Receptacle body that a MIL-DTL-5015 size 18 plug screws onto, on the air side of a vacuum feedthrough. Heights are from its foot.

- Foot: sits on a 304L collar 31.7 across, round a spigot 23.75 across and 1.5 high.
- Plug: 23.8 bore, mouth at 40.6. The nut is 1-1/8-18 UNEF, needs at least 3 full turns, and its thread must run free to 14 behind the mouth.
- A steel key, 1.5 wide, lies along the bore. Its tab, 1.6 long, must be located at the rim.
- A ceramic disc 23.4 across lies inside, between 11.1 and 14.1, and must not be touched.
- 100 N sideways at the mouth.
- Baked to 450 °C with the plug off.
- 400 a year.

The collar is 304L, so the shell is too: it welds to it and grows with it. It is turned from bar, with a plain 23.8 bore right through that fits the spigot with 0.05 play and clears the disc by 0.2 a side.

The body is 27.8 across, a 2 mm wall. At the foot the tug gives 4060 N·mm / 976 mm³, about 4 MPa. A flange 30.4 across and 1.7 thick gives the weld its edge.

The thread is 7 long with crests at 28.5, and 3.7 turns have full height. Behind it a relief of 26.4 runs to 15.7 from the mouth, so the tool runs out and the nut turns free. The front is also 26.4, to lead the nut on. A milled notch in the rim, 1.7 wide and 2 deep, locates the key's tab.

The model, in build123d:

```python
"""Shell."""

from build123d import *

EDGE = 0.2  # broken edges
SHELL_H, SHELL_D, SHELL_BORE = 40.6, 27.8, 23.8
FOOT_D, FOOT_T, FOOT_CHAMFER, FOOT_FILLET = 30.4, 1.7, 0.4, 0.6
BODY_H, STEP_H, RELIEF_D = 24.4, 0.5, 26.4
CREST_D = 28.5  # class 2A allows 28.32 to 28.54
THREAD_FROM, THREAD_TO, THREAD_CHAMFER = 30.1, 37.1, 0.7
THREAD_BACK = (CREST_D - RELIEF_D) / 2  # runs out into the relief at 45 degrees
MOUTH_CHAMFER = 0.7
NOTCH_W, NOTCH_DEPTH = 1.7, 2
UP = (Align.CENTER, Align.CENTER, Align.MIN)


def circle(part, d, z):
    """The round edge of diameter d at height z."""
    return [e for e in part.edges().filter_by(GeomType.CIRCLE) if abs(e.radius - d / 2) + abs(e.arc_center.Z - z) < 1e-3]


with BuildPart() as shell:
    with BuildSketch(Plane.XZ):
        Polygon((SHELL_BORE / 2, 0), (FOOT_D / 2, 0), (FOOT_D / 2, FOOT_T), (SHELL_D / 2, FOOT_T),
                (SHELL_D / 2, BODY_H), (RELIEF_D / 2, BODY_H + STEP_H), (RELIEF_D / 2, THREAD_FROM),
                (CREST_D / 2, THREAD_FROM + THREAD_BACK), (CREST_D / 2, THREAD_TO - THREAD_CHAMFER),
                (RELIEF_D / 2, THREAD_TO), (RELIEF_D / 2, SHELL_H), (SHELL_BORE / 2, SHELL_H), align=None)
    revolve(axis=Axis.Z)
    fillet(circle(shell, SHELL_D, FOOT_T), FOOT_FILLET)
    chamfer(circle(shell, FOOT_D, FOOT_T), FOOT_CHAMFER)
    chamfer(circle(shell, RELIEF_D, SHELL_H), MOUTH_CHAMFER)
    chamfer(circle(shell, SHELL_BORE, SHELL_H) + circle(shell, SHELL_BORE, 0), EDGE)
    with Locations((SHELL_BORE / 2, 0, SHELL_H - NOTCH_DEPTH)):
        Box(SHELL_BORE / 2, NOTCH_W, NOTCH_DEPTH, align=UP, mode=Mode.SUBTRACT)

result = shell.part
```
